- A hoist's steel counterweight hangs on two chains that run just beyond its ends. This part joins one end of the weight to one chain's anchor block.
- Datum: the weight's flat side is x = 0, its end y = 0 (outward positive), its underside z = 0.
- The anchor block is 30 mm wide and 70 mm high. Its back lies at x = 0, centred at y = 19 and z = 160, with two M12 threads 40 mm apart, one above the other. The chain pulls upward, 35 mm behind that plane.
- In front, a carriage plate passes at 17 mm from x = 0. At least 8 mm must stay free.
- Pull: 1.25 kN at rest, 2.5 kN in a hard stop.
- 48 a year; dry hall.

Only 9 mm of depth is available, screw heads included. That calls for a flat plate with countersunk screws: 8 mm S235, cut by laser and then countersunk, welded to the weight's side.

An M12 countersunk head is 7.4 mm deep, so 8 mm just buries it and leaves 9 mm to the carriage. A hexagon head would stand 7.5 mm proud and leave 1.5 mm.

The plate is 162 x 110 mm. Of its length, 119 mm laps the weight for the weld and 43 mm reaches out behind the anchor.

The chain pulls 39 mm from the plate's middle and twists it. 2.5 kN x 39 mm is 98 N m, which gives about 42 MPa of shear in a 110 x 8 mm section.

The model, in build123d:

```python
"""Weight ear, drawn about its own middle: X runs outward along the weight, Y is upright, and the countersinks on +Z face the carriage.

In the brief's datum the middle lies at y = -38 and z = 160, 4 mm in front of the weight's flat side.
"""

from build123d import *

def grid(xs, ys, *more):
    return [(x, y, *more) for x in xs for y in ys]


CLEAR = {5: 5.5, 6: 6.6, 8: 9, 10: 11, 12: 14, 16: 18}
ANCHOR_HOLES = (-20, 20)
WEIGHT_EAR = (162, 110, 8)


def cut_plate(outline, t, holes=(), corner=0, slots=(), windows=(), sunk=()):
    """Plate about z = 0. Holes: x, y, d. Slots: x, y, length, width, angle. Windows: x, y, w, h. Sunk: x, y, screw."""
    with BuildPart() as part:
        with BuildSketch() as flat:
            Polygon(*outline, align=None)
            if corner:
                fillet(flat.vertices(), corner)
            for x, y, d in holes:
                with Locations((x, y)):
                    Circle(d / 2, mode=Mode.SUBTRACT)
            for x, y, length, width, angle in slots:
                with Locations((x, y)):
                    SlotOverall(length, width, rotation=angle, mode=Mode.SUBTRACT)
            for w, h in sorted({window[2:] for window in windows}):
                with Locations(*[window[:2] for window in windows if window[2:] == (w, h)]):
                    RectangleRounded(w, h, min(w, h, 120) / 6, mode=Mode.SUBTRACT)
        extrude(amount=t / 2, both=True, dir=(0, 0, 1))
        for x, y, screw in sunk:
            with Locations((x, y, t / 2)):
                CounterSinkHole(CLEAR[screw] / 2, 1.12 * screw, t, 90)  # ISO 10642
    return part.part


def corners(x0, x1, y0, y1):
    return [(x0, y0), (x1, y0), (x1, y1), (x0, y1)]


def plate(size, holes=(), corner=3, **cuts):
    w, h, t = size
    return cut_plate(corners(-w / 2, w / 2, -h / 2, h / 2), t, holes, corner, **cuts)


result = plate(WEIGHT_EAR, sunk=grid([57], ANCHOR_HOLES, 12))
```
